- Lower half of a robotic mower's sealed chassis; everything that drives or cuts is fixed to it. Datum: x aft from the rear axle, y from the centre, z from the lawn; mm.
- Drive units: axes at x 0, z 104; flanges at y ±124 with screws on a 42 square; motors, 40 across with their leads, reach in to y ±46.
- Caster stems at (−310, ±110): bushes with 12 spigots, 6 long, seated at z 116 and 140. Below, the casters turn up to z 101. One may take the whole 74 N, 25 off its stem.
- Cutter: a 66 cup slides on the axis x −155. Its guide has four screws on radius 45 at z 117; a rubber bellows of 72 bore is tied on round it from below.
- Battery, 70 × 75 × 35, goes in from below near x 3.
- The upper half closes at z 140 on a 3 mm sealing cord.
- A carrying handle hangs behind, under the flange; its two screws, at (101, ±64), run through into the upper half. Its grip needs room for the fingers in front.
- Inside: a power board at z 124, on screws at (−96, ±34) and (8, ±34), and two wire coils, 10 across, at (−319, ±56). The charging contacts sit under the front floor, with M4 studs through it at (−316, ±14).
- Shaded, but splashed and hosed. 20,000 a year.

A cover shades this part, so ABS does, and costs less than a weatherproof grade. It is moulded with 3 mm walls, parted at the flange, with one slide for each motor pad.

The floor has two levels. In front it lies at z 104, just above the turning casters. Behind, it drops to z 52 and makes a box for the motors. The battery bay stands between the motor ends: 80 mm wide plus its walls, it fits the 92 mm there, and it opens downward without opening the electronics.

The casters hang on outriggers, each a 3 mm plate with three ribs running into an 18 mm boss. The boss is 24 mm long, so that its two bushes share the tilting load.

The cord lies in a groove 3.8 wide and 2.3 deep, which squeezes it by 23%. A collar hangs down round the cutter for the bellows.

The part in FreeCAD (millimetres):

```python
"""Tub."""

import math

import FreeCAD as App
import Part
from FreeCAD import Vector

SIDES = (-1, 1)


def pairs(points):
    """Each point on the near and on the far side."""
    return [(p[0], side * p[1], *p[2:]) for p in points for side in SIDES]


def oblong(x0, x1, y0, y1, r=0):
    return [(x0, y0, r), (x1, y0, r), (x1, y1, r), (x0, y1, r)]


AXLE_Z = 104
CASTER_X = -310
CASTER_Y = 110
WHEEL_Y = 150
DISC_X = -155
PAD_Z = -26
HOUSING_FLOOR = -16
HOUSING_HALF = 29
HOUSING_SCREW = 21
MOTOR_HOLE = 44
CASTER_BOSS = (116, 140)
CHASSIS_WALL, FLANGE_Z, TRAY_Z, BOX_Z = 3, 140, 104, 52
RIM = [(-337, 0), (-337, 76, 18), (-60, 76, 12), (-60, 123.7, 14), (78, 123.7, 22), (78, 0)]
SEAL_GROOVE = 3.8
SEAL_DEPTH = 2.3
FLANGE_OUT = 5.8
LID_SCREWS = [*pairs([(-347.5, 45), (-262, 86.5), (-190, 86.5), (-118, 86.5), (-70.5, 104), (-42, 134.2), (44, 134.2), (88.5, 92)]), (88.5, 0)]
HANDLE_SCREWS = pairs([(101, 64)])
FINGER_ROOM, FINGER_TOP = oblong(57, 100, -47, 47, 12), 108  # in the tub's rear wall, 35 before the grip
BAY_X, BAY, BAY_ROOF = 3, (74, 80), 112
BAY_PLUG, BAY_PLUG_SCREWS = (BAY_X + 24, 0), pairs([(BAY_X + 24, 11)])
HATCH = (100, 114)
HATCH_DEPTH = 10
HATCH_SCREWS = [(BAY_X + i * 42, j * 49) for i in SIDES for j in SIDES]
PACK, PACK_Z = (70, 75, 35), 63.5  # seven 18650 cells, four under three
POWER_AT = (-42, 0, 124)
POWER_SCREWS = pairs([(-96, 34), (8, 34)])
COILS, CHARGE_STUDS, BLOCK_SCREWS = pairs([(-319, 56)]), pairs([(-316, 14)]), pairs([(-302, 25)])
STUD_SEAL = 1.2
FORKS = (-225, -180, -135)
COIL_FORK_Y = 62
CHARGE_FORK_Y = -52
COIL_LEAD = 2.5
CHARGE_LEAD = 2
CUP_R = 33
BOOT_COLLAR = 36
BOOT_Z = 98.5
DRUM_FLANGE = 117
DRUM_SCREW_R = 45


def tan(degrees):
    return math.tan(math.radians(degrees))


def polar(r, degrees):
    return r * math.cos(math.radians(degrees)), r * math.sin(math.radians(degrees))


def both(half):
    """The corners of a symmetric outline; the half's first and last point lie in its straight ends."""
    return [*half[1:-1], *((p[0], -p[1], *p[2:]) for p in half[-2:0:-1])]


def corner_arcs(corners, z, inset):
    """Start, middle and end of each corner (x, y, radius) of an outline that is moved inward by inset."""
    spots = [Vector(c[0], c[1], z) for c in corners]
    way = math.copysign(1, sum(a.x * b.y - b.x * a.y for a, b in zip(spots, spots[1:] + spots[:1])))
    arcs = []
    for k, corner in enumerate(corners):
        a, b = (spots[k] - spots[k - 1]).normalize(), (spots[(k + 1) % len(spots)] - spots[k]).normalize()
        mitre = Vector(-a.y - b.y, a.x + b.x, 0) * (way / (1 + a.dot(b)))
        convex, tip = math.copysign(1, a.cross(b).z * way), spots[k] + mitre * inset
        r = max(corner[2] - convex * inset, 0.3) if len(corner) > 2 and corner[2] else 0
        run = r * math.sqrt(max(1 - a.dot(b), 0) / (1 + a.dot(b)))
        arcs.append((tip - a * run, tip + mitre * (convex * r * (1 - 1 / mitre.Length)), tip + b * run))
    return arcs


def centred(size, r=0, at=(0, 0)):
    return oblong(at[0] - size[0] / 2, at[0] + size[0] / 2, at[1] - size[1] / 2, at[1] + size[1] / 2, r)


def outline(corners, z=0, inset=0):
    arcs, edges = corner_arcs(corners, z, inset), []
    for (start, middle, end), after in zip(arcs, arcs[1:] + arcs[:1]):
        if (end - start).Length > 1e-6:
            edges.append(Part.Arc(start, middle, end).toShape())
        edges.append(Part.LineSegment(end, after[0]).toShape())
    return Part.Wire(edges)


def closed(faces):
    """The solid within the faces, all of them turned outward."""
    solid = Part.makeSolid(Part.Shell(faces))
    solid.fix(1e-7, 1e-7, 1e-3)
    if solid.Volume < 0:
        solid.reverse()
    return solid


def between(near, far):
    """A solid of planes and cones between two like outlines, each (corners, z, inset)."""
    first, last, faces = corner_arcs(*near), corner_arcs(*far), [Part.Face(outline(*near)), Part.Face(outline(*far))]
    for a, b, next_a, next_b in zip(first, last, first[1:] + first[:1], last[1:] + last[:1]):
        faces.append(Part.Face(Part.makePolygon([a[2], next_a[0], next_b[0], b[2], a[2]])))
        if (a[2] - a[0]).Length > 1e-6:
            arcs = [Part.Arc(*arc).toShape() for arc in (a, b)]
            centre = arcs[0].Curve.Center
            if (centre - arcs[1].Curve.Center).cross(Vector(0, 0, 1)).Length < 1e-6:
                angle = math.degrees(arcs[0].LastParameter - arcs[0].FirstParameter)
                faces.append(Part.LineSegment(a[0], b[0]).toShape().revolve(centre, (a[1] - a[0]).cross(a[2] - a[1]), angle))
            else:
                faces.append(Part.makeRuledSurface(*arcs))
    return closed(faces)


def block(corners, z0, z1, draft=1.0, inset=0, edge=0):
    """The outline at z0, drawn to z1 and narrowing by the draft (widening, if that is negative); edge rounds the far end."""
    solid = between((corners, z0, inset), (corners, z1, inset + abs(z1 - z0) * tan(draft)))
    if edge:
        rounded = solid.makeFillet(edge, [e for e in solid.Edges if all(abs(v.Z - z1) < 1e-4 for v in e.Vertexes)])
        solid = closed(rounded.Faces)
    return solid


def peg(at, d, z0, z1, draft=1.0):
    """A round boss or core pin, d across at z0."""
    height = abs(z1 - z0)
    return Part.makeCone(d / 2, d / 2 - height * tan(draft), height, Vector(at[0], at[1], z0), Vector(0, 0, z1 - z0))


def turned(profile, at=(0, 0)):
    """The profile (r, z, radius) revolved about an upright axis."""
    face = Part.Face(outline(profile))
    face.rotate(Vector(0, 0, 0), Vector(1, 0, 0), 90)
    return face.revolve(Vector(0, 0, 0), Vector(0, 0, 1), 360).translated(Vector(at[0], at[1], 0))


def rib(a, b, z0, z1, t=1.6, draft=0.5):
    """A rib from a to b in plan, t thick at its root z0."""
    run = Vector(b[0] - a[0], b[1] - a[1], 0)
    place = App.Placement(Vector(a[0], a[1], 0), App.Rotation(Vector(0, 0, 1), math.degrees(math.atan2(run.y, run.x))))
    return block(oblong(0, run.Length, -t / 2, t / 2), z0, z1, draft).transformed(place.toMatrix())


def fork(x, y, d, z0, z1):
    """Two prongs, which squeeze a lead of diameter d by 0.3."""
    return [rib((x - 3, y + side * (d / 2 + 0.8)), (x + 3, y + side * (d / 2 + 0.8)), z0, z1, 2) for side in SIDES]


def housing_screws():
    return [(i * HOUSING_SCREW, j * HOUSING_SCREW) for i in SIDES for j in SIDES]


def on_axle(side, bodies):
    """The bodies, placed in the drive wheel's frame on that side."""
    place = App.Placement(Vector(0, side * WHEEL_Y, AXLE_Z), App.Rotation(Vector(1, 0, 0), -90 * side))
    return [body.transformed(place.toMatrix()) for body in bodies]


def flange_ears(z0, z1):
    """Lugs for the lid's screws and the handle, from z0 to z1."""
    ears = []
    for x, y in LID_SCREWS + HANDLE_SCREWS:
        reach = x - RIM[-1][0] - 2 if x > 80 else 8
        way = 180 if x > 80 else 0 if x < -340 or x == -70.5 else -math.copysign(90, y)
        half = 11 if reach > 20 else 5.6
        place = App.Placement(Vector(x, y, 0), App.Rotation(Vector(0, 0, 1), way))
        ear = block([(-half, -half, 5), (reach, -half - 2), (reach, half + 2), (-half, half, 5)], z0, z1, 2)
        ears.append(ear.transformed(place.toMatrix()))
    return ears


def drum_screws():
    return [(DISC_X + x, y) for x, y in (polar(DRUM_SCREW_R, 45 + 90 * k) for k in range(4))]


w, rim, floor = CHASSIS_WALL, both(RIM), TRAY_Z + CHASSIS_WALL
tray, seat = oblong(RIM[0][0], -20, -RIM[1][1], RIM[1][1], RIM[1][2]), BOX_Z + HATCH_DEPTH
rear, bay, hatch = rim[5:1:-1], centred(BAY, 5, (BAY_X, 0)), centred(HATCH, 9, (BAY_X, 0))

tub = block(tray, FLANGE_Z, TRAY_Z, 1, 0, 8).fuse(block(rear, FLANGE_Z, BOX_Z, 1, 0, 13))
tub = tub.cut(block(FINGER_ROOM, BOX_Z, FINGER_TOP, 1, 0, 6))
tub = tub.fuse([block(rim, FLANGE_Z, FLANGE_Z - 5, 1, -FLANGE_OUT), *flange_ears(FLANGE_Z, FLANGE_Z - 3)])
tub = tub.fuse([between((oblong(x - 3, RIM[0][0] + 2, v - 1, v + 1), FLANGE_Z - 2, 0), (oblong(RIM[0][0] + 0.6, RIM[0][0] + 2, v - 0.8, v + 0.8), FLANGE_Z - 22, 0))
                for x, y in LID_SCREWS[:2] for v in (y - 4.8, y + 4.8)])  # gussets under the two front lugs
for side in SIDES:
    # Outrigger for the caster
    boss = (CASTER_X, side * CASTER_Y)
    tub = tub.fuse(block([(-337, side * 78), (CASTER_X - 12, side * (CASTER_Y + 8), 14), (CASTER_X, side * (CASTER_Y + 27), 6), (CASTER_X + 13, side * (CASTER_Y + 6), 14), (-268, side * 78)], FLANGE_Z, FLANGE_Z - 3, 2))
    tub = tub.cut(peg((CASTER_X, side * (CASTER_Y + 15)), 4, FLANGE_Z, FLANGE_Z - 4, -1))
    tub = tub.fuse([peg(boss, 18, FLANGE_Z, CASTER_BOSS[0]), *(rib((x, side * 70), boss, FLANGE_Z - 1, CASTER_BOSS[0] + 4, 2.2) for x in (-326, -303, -276))])
    # Pad and bosses for the motor housing
    tub = tub.fuse(on_axle(side, [block(centred((2 * HOUSING_HALF + 3,) * 2, 9), PAD_Z - 2.5, PAD_Z, 2), *(peg(p, 8.6, PAD_Z - 1, HOUSING_FLOOR) for p in housing_screws())]))
tub = tub.cut([block(tray, FLANGE_Z, floor, 1, w, 5),
               block(rear, FLANGE_Z, BOX_Z + w, 1, w, 10).cut(block(FINGER_ROOM, BOX_Z, FINGER_TOP + w, 1, -w, 9)),
               block(rim, FLANGE_Z, FLANGE_Z - 2.8, 1, w)])
tub = tub.cut(block(rim, FLANGE_Z, FLANGE_Z - SEAL_DEPTH, 1, -SEAL_GROOVE).cut(block(rim, FLANGE_Z, FLANGE_Z - 3, -1)))
# Battery bay, open from below
tub = tub.fuse([block(hatch, BOX_Z + 1, seat + w, 2, -w), block(bay, seat, BAY_ROOF + w, 1, -w, 4), *(peg(p, 7.6, seat, seat + 13) for p in HATCH_SCREWS)])
cradle = [*(rib((BAY_X - 40, y), (BAY_X + 40, y), BAY_ROOF + 1, PACK_Z + 2, 2.2) for y in (-19, 19)), rib((BAY_X - 22, -43), (BAY_X - 22, 43), BAY_ROOF + 1, PACK_Z + 2, 2.2),
          *(rib((BAY_X + 8, side * 19), (BAY_X + 8, side * 43), BAY_ROOF + 1, PACK_Z + 2, 2.2) for side in SIDES)]
tub = tub.cut([block(hatch, BOX_Z, seat, 2), block(bay, seat - 0.1, BAY_ROOF, 1).cut(cradle), block(centred((PACK[0] + 1.1, PACK[1] + 0.7), at=(BAY_X, 0)), seat, PACK_Z + PACK[2], 0.5)])
# Bosses for the power board and the guide drum, and cups for the coils
tub = tub.fuse([*(peg(p, 7, floor - 1 if p[0] < -60 else BAY_ROOF + 1, POWER_AT[2]) for p in POWER_SCREWS), *(peg(p, 7.8, floor - 1, DRUM_FLANGE) for p in drum_screws()), *(peg(p, 14, floor - 1, floor + 6) for p in COILS)])
tub = tub.cut([*(peg(p, 2.3, POWER_AT[2], floor if p[0] < -60 else BAY_ROOF + 2.5, 0.5) for p in POWER_SCREWS), *(peg(p, 2.8, DRUM_FLANGE, floor - 0.8, 0.5) for p in drum_screws()),
               *(peg(p, 10.2, floor + 6, floor, 0.5) for p in COILS), *(peg(p, 2.8, seat, seat + 11, 0.5) for p in HATCH_SCREWS)])
# Blind bosses for the charging block and the battery's plug, and the collars for the guide drum and the cup's bellows
tub = tub.fuse([*(peg(p, 7.8, floor - 1, TRAY_Z + 12) for p in BLOCK_SCREWS), *(peg(p, 6.4, BAY_ROOF + 1, BAY_ROOF + 10.5) for p in BAY_PLUG_SCREWS), peg((DISC_X, 0), 76.6, floor - 1, floor + 5.5),
                peg((DISC_X, 0), 2 * BOOT_COLLAR + 0.4, TRAY_Z + 1, BOOT_Z, 0.5)])
tub = tub.cut([*(peg(p, 2.8, TRAY_Z, TRAY_Z + 9.8, 0.5) for p in BLOCK_SCREWS), *(peg(p, 2.3, BAY_ROOF, BAY_ROOF + 8.4, 0.5) for p in BAY_PLUG_SCREWS), peg((DISC_X, 0), 70.8, floor, floor + 5.5, -0.5)])
tub = tub.cut([peg((DISC_X, 0), 2 * CUP_R + 0.5, floor, BOOT_Z - 1, -0.5), block(centred((8.6, 13.6), 0.5, BAY_PLUG), BAY_ROOF, BAY_ROOF + w),
               *(pin for p in CHARGE_STUDS for pin in (peg(p, 4.3, TRAY_Z, floor), peg(p, 7.6, TRAY_Z, TRAY_Z + STUD_SEAL))),
               *(peg(p, 4 + 0.6 * (p in HANDLE_SCREWS), FLANGE_Z, FLANGE_Z - 5, -1) for p in LID_SCREWS + HANDLE_SCREWS)])
tub = tub.fuse([prong for x in FORKS for y, lead in ((-COIL_FORK_Y, COIL_LEAD), (COIL_FORK_Y, COIL_LEAD), (CHARGE_FORK_Y, CHARGE_LEAD)) for prong in fork(x, y, lead, floor - 1, floor + 6)])
for side in SIDES:
    low, high = CASTER_BOSS
    tub = tub.cut(turned([(0, low), (6, low), (6, low + 6), (5.6, low + 6.5), (5.8, high - 6.2), (6, high - 6), (6, high), (0, high)], (CASTER_X, side * CASTER_Y)))
    tub = tub.cut(on_axle(side, [peg((0, 0), MOTOR_HOLE, PAD_Z, PAD_Z - 6), *(peg(p, 3.3, HOUSING_FLOOR, PAD_Z - 1.2, 0.5) for p in housing_screws())]))

result = tub.removeSplitter()
Part.show(result)
```
